In a screwdriving head, a long compression spring carries the weight of the vertical slide. It needs a guide along its inside.

- The guide hangs from a moving block, which has an M5 thread 12 mm deep in its underside. That face is the datum, and all distances run down from it.
- The spring is 14.2 mm inside, 17 mm outside and 298 mm long when free. It presses on the block's face and stands on a fixed plate.
- With the block raised, the plate lies at 170 to 180 mm. It has a 13.5 mm hole in line with the thread.
- The block sinks 90 mm. Its stops allow 2 mm more at each end.
- An M5 dome nut with 6 mm of thread closes the guide's lower end, seated at 212 mm.
- The guide makes one stroke for each screw, about every 1.3 s, through two shifts. It is greased.
- 600 are needed a year.

The spring is 298 / 15.6 = 19 times as long as its mean diameter, so without a guide it would buckle. The rod therefore fills it: 12.7 mm in a 14.2 mm bore leaves 0.75 mm all round, and the plate's hole clears the rod by 0.4 mm.

This thick part ends 178 mm below the block. Even when the block stands 2 mm above its raised position, 6 mm of it is still in the plate's hole, so the spring is guided over its whole length and the rod always finds its way back down.

Below it, a 6.35 mm neck, 34 mm long, leads to the dome nut. The lower stud is 5.5 mm long and stays clear of the nut's 6 mm bottom. The upper one is 10 mm long, in 12 mm of thread.

It is turned from 12.7 mm bright stainless bar, whose drawn surface serves as the sliding face. The neck is turned in two steps, drawn out of the collet each time, because a slender end springs away from the tool.

CAD program (CadQuery, mm):

```python
"""Spring rod. z = 0 is the dome nut's seat and z runs up; the block's face lies at z = 212.

SPINE_Z, EAR_Z, SPRING_ROD_END and SPRING_GUIDE_END are heights in the head, where the block's face lies at 137.
"""

import math
import cadquery as cq

PITCH = {3: 0.5, 4: 0.7, 5: 0.8, 6: 1, 8: 1.25}
LEAD_IN = 0.5
RELIEF = 1.5
SPINE_Z = (-43, 268)
EAR_Z = 137
SPRING_ROD_D = 6.35
SPRING_ROD_END = -75
SPRING_ROD_STUDS = (5.5, 10)
SPRING_GUIDE_D, SPRING_GUIDE_END = 12.7, SPINE_Z[0] + 2  # the rod fills the spring; greased


def turned(profile):
    """Revolves corners (r, z) about z."""
    return cq.Workplane("XZ").polyline(profile).close().revolve(360, (0, 0), (0, 1))


def stud_end(d, shoulder, length):
    """Corners (r, z) of a threaded end, from its relief at the shoulder to the axis; length is negative downward."""
    r, way, tip = d / 2, math.copysign(1, length), shoulder + length
    core = r - 0.7 * PITCH[d]
    return [(core, shoulder), (core, shoulder + way * RELIEF), (r, shoulder + way * RELIEF), (r, tip - way * LEAD_IN), (r - LEAD_IN, tip), (0, tip)]


r, guide, shoulder, length = SPRING_ROD_D / 2, SPRING_GUIDE_D / 2, SPRING_GUIDE_END - SPRING_ROD_END, EAR_Z - SPRING_ROD_END

# M5 at both ends
rod = turned(
    stud_end(5, 0, -SPRING_ROD_STUDS[0])[::-1]
    + [(r, 0), (r, shoulder), (guide, shoulder), (guide, length)]
    + stud_end(5, length, SPRING_ROD_STUDS[1])
)

result = rod
```
